Upright between the lower and upper rails of a small vehicle's frame. One part should serve four inner places and four corners.

Heights are from the post's lower end.
- The rails are 20 mm wide, and their facing sides are 145 mm apart.
- At the inner places an M5 screw comes through each rail on the post's axis and reaches 11 mm in.
- There, a bearing block is screwed to one side at 9.5, 25.5 and 63.5 mm, a cable clip above it at 99 mm, and a sheet web to the opposite side at 18, 74 and 130 mm.
- At the corners, flat brackets are screwed on at 20 and 125 mm.
- All these screws are M5, on the middle line of a side.
- The bearing block brings up to 530 N along the post, 25 mm to the side of its axis, when a wheel hits a bump.
- 80 a year. Dry rooms.

Strength hardly matters here: 530 N on the 182 mm² of a 20 x 20 mm slotted profile is 3 MPa, and the 25 mm lever adds at most 530 x 25 / 770 mm³ = 17 MPa of bending. Together that is 20 MPa, and 6063-T6 yields at about 170 MPa. What decides is the number of screw positions, which differ between the inner places and the corners. Drilled posts would need two versions, or all nine tapped holes in each. A slot along each side takes a nut at any height, so one plain length of 6063-T6 profile does for all eight.

It is as wide as the rails, so the corner brackets lie flat across both. I saw it to 145 mm; the cut ends must be square, because they set the distance between the two grids.

Both ends of the 4.2 mm core are tapped M5, 14 mm deep, for the 11 mm of screw that comes through the rail. The corner posts don't use these threads, but leaving them out would create a second part.

The model, in build123d:

```python
"""Post. It stands along z, with z = 0 at the middle of its length, 72.5 mm above its lower end."""

import math
from build123d import *

LEAD = 0.5  # margin for picking the section's outer corners
M5 = 5
M5_CLEAR = 5.5
TAP_DRILL = {5: 4.2, 8: 6.8}
DECK = 750
EDGE = DECK / 2
SEAM = DECK / 4
TAB = 15
BAR, SLOT, SLOT_LIP, SLOT_DEEP, SLOT_WIDE, SLOT_SIDE, BAR_R = 20, 5.2, 1.8, 6.35, 11, 3.4, 1
CORE_TAP, SHORT_TAP, BOLT_SINK = 14, 7, 9  # depth of the tapped cores, counterbore for a cap screw
FRAME_H = 185
OUTER, INNER, POST_X = EDGE - BAR / 2, SEAM + TAB / 2, 155  # middles of the rails and posts
LONG_RAIL, CROSS_RAIL, POST_H = DECK - 2 * BAR, 2 * INNER - BAR, FRAME_H - 2 * BAR
BEAM_L = CROSS_RAIL - 1
BEAM_SCREW_X = INNER - BAR
DOWN = (Align.CENTER, Align.CENTER, Align.MAX)
SIDES = (1, -1)


def turned(point, degrees):
    c, s = math.cos(math.radians(degrees)), math.sin(math.radians(degrees))
    return (point[0] * c - point[1] * s, point[0] * s + point[1] * c)


def profile_outline(cells):
    """Outline of a slotted profile of one or two cells along x, as (x, y) or (x, y, radius)."""
    half, points = BAR / 2, []
    flank = [(SLOT / 2, 0), (SLOT / 2, SLOT_LIP), (SLOT_WIDE / 2, SLOT_LIP), (SLOT_WIDE / 2, SLOT_SIDE), (SLOT / 2, SLOT_DEEP)]
    groove = flank + [(-a, deep) for a, deep in reversed(flank)]
    for side in range(4):
        slots, height = (cells, half) if side % 2 == 0 else (1, cells * half)
        points.append((*turned((slots * half, height), 90 * side), BAR_R))
        for k in range(slots):
            points += [turned((a + (slots - 1 - 2 * k) * half, height - deep), 90 * side) for a, deep in groove]
    return points


HOLLOW_SIDE = [(2.7, -8.2), (2.7, -5.9), (6.1, -2.5), (6.1, 2.5), (2.7, 5.9), (2.7, 8.2)]
PROFILE_HOLLOW = HOLLOW_SIDE + [(-x, -y) for x, y in HOLLOW_SIDE]  # between the two cells of the wide profile


def profile_cores(cells):
    return [((2 * k + 1 - cells) * BAR / 2, 0) for k in range(cells)]


BARS = {
    "Side rail": (DECK, 1, SHORT_TAP, [(s * OUTER, (1, 0), False) for s in SIDES] + [(s * POST_X, (0, 1), True) for s in SIDES]),
    "End rail": (LONG_RAIL, 1, CORE_TAP, [(s * INNER, (1, 0), True) for s in SIDES]),
    "Inner rail": (LONG_RAIL, 1, CORE_TAP, [(s * INNER, (1, 0), True) for s in SIDES] + [(s * POST_X, (0, 1), True) for s in SIDES]),
    "Cross rail": (CROSS_RAIL, 1, CORE_TAP, []),
    "Deck beam": (BEAM_L, 1, 0, [(s * BEAM_SCREW_X, (0, 1), True) for s in SIDES]),
    "Post": (POST_H, 1, CORE_TAP, []),
    "Wide post": (POST_H, 2, CORE_TAP, []),
}
name = "Post"

length, cells, tapped, cross_holes = BARS[name]
with BuildPart() as bar:
    with BuildSketch() as section:
        Polygon(*[p[:2] for p in profile_outline(cells)], align=None)
        fillet([v for v in section.vertices() if abs(v.X) + abs(v.Y) > (cells + 1) * BAR / 2 - LEAD], BAR_R)
        with Locations(*profile_cores(cells)):
            Circle(TAP_DRILL[M5] / 2, mode=Mode.SUBTRACT)
        if cells > 1:
            Polygon(*PROFILE_HOLLOW, align=None, mode=Mode.SUBTRACT)
    extrude(amount=length / 2, both=True)
    if tapped:
        with Locations(*[(x, y, s * (length - tapped) / 2) for x, y in profile_cores(cells) for s in SIDES]):
            Cylinder(M5 / 2, tapped, mode=Mode.SUBTRACT)
    for z, (x, y), sunk in cross_holes:
        with Locations(Plane((x * BAR / 2, y * BAR / 2, z), z_dir=(x, y, 0))):
            Cylinder(M5_CLEAR / 2, BAR, align=DOWN, mode=Mode.SUBTRACT)
            if sunk:
                Cylinder(BOLT_SINK / 2, SLOT_DEEP, align=DOWN, mode=Mode.SUBTRACT)

result = bar.part
```
